Guide and stop for one swinging base leg of a patient lift.

- Datum: the leg's pivot, a 20 mm pin.
- The leg turns through 17 degrees in a level plane and rests on this part.
- A lever clamps it with an M10 cup square bolt from below, 108 mm from the pivot. The bolt's neck is 10 mm square and 6 long; it mustn't spin, and the leg has a 15 mm hole above it.
- The part is fixed to a steel cross beam, whose front face lies 23 mm ahead of the pivot.
- Allow 100 N sideways at the leg's castor, 1005 mm from the pivot.
- Wheeled about and washed down daily.
- 80 a year.

One flat plate can be guide, stop and clamping face, so it is laser-cut from 3 mm S235, which welds to the beam and is powder coated with it.

The slot is 11 mm wide on a 108 mm radius, so the bolt's 10 mm neck slides but can't turn. Its square ends stop the neck 8.5 degrees either side of the middle. The neck meets them flat: 100 × 1005 / 108 = 930 N over 10 × 3 mm is 31 MPa. The other half of the 6 mm neck runs on into the leg's hole.

The outline is a fan drawn round 18 mm radii at pivot and slot, which leaves 12.5 mm of steel outside the slot. The pivot hole is 20.2 mm.

The model, in build123d:

```python
"""Quadrant."""

import math
from build123d import *

SPREAD_MOST = 17
LEG_PIN_D = 20
FITTED = 0.2
LEVER_S = 108
QUADRANT_T, QUADRANT_RIM, QUADRANT_SLOT = 3, 18, 11
NECK_SQUARE = 10


def polar(r, angle):
    return r * math.cos(math.radians(angle)), r * math.sin(math.radians(angle))


def ring(r, angles):
    return [polar(r, a) for a in angles]


half, rim = SPREAD_MOST / 2, QUADRANT_RIM
with BuildPart() as part:
    with BuildSketch():
        with Locations((0, 0), *ring(LEVER_S, (-half, 0, half))):
            Circle(rim)
        make_hull()
        Circle((LEG_PIN_D + FITTED) / 2, mode=Mode.SUBTRACT)
        for a in (half, -half):
            with Locations(Pos(*polar(LEVER_S, a)) * Rot(0, 0, a)):
                Rectangle(QUADRANT_SLOT, NECK_SQUARE + 0.6, mode=Mode.SUBTRACT)
        with BuildLine():
            CenterArc((0, 0), LEVER_S + QUADRANT_SLOT / 2, -half, SPREAD_MOST)
            CenterArc((0, 0), LEVER_S - QUADRANT_SLOT / 2, -half, SPREAD_MOST)
            for a in (half, -half):
                Line(polar(LEVER_S + QUADRANT_SLOT / 2, a), polar(LEVER_S - QUADRANT_SLOT / 2, a))
        make_face(mode=Mode.SUBTRACT)
    extrude(amount=QUADRANT_T)

result = part.part
```
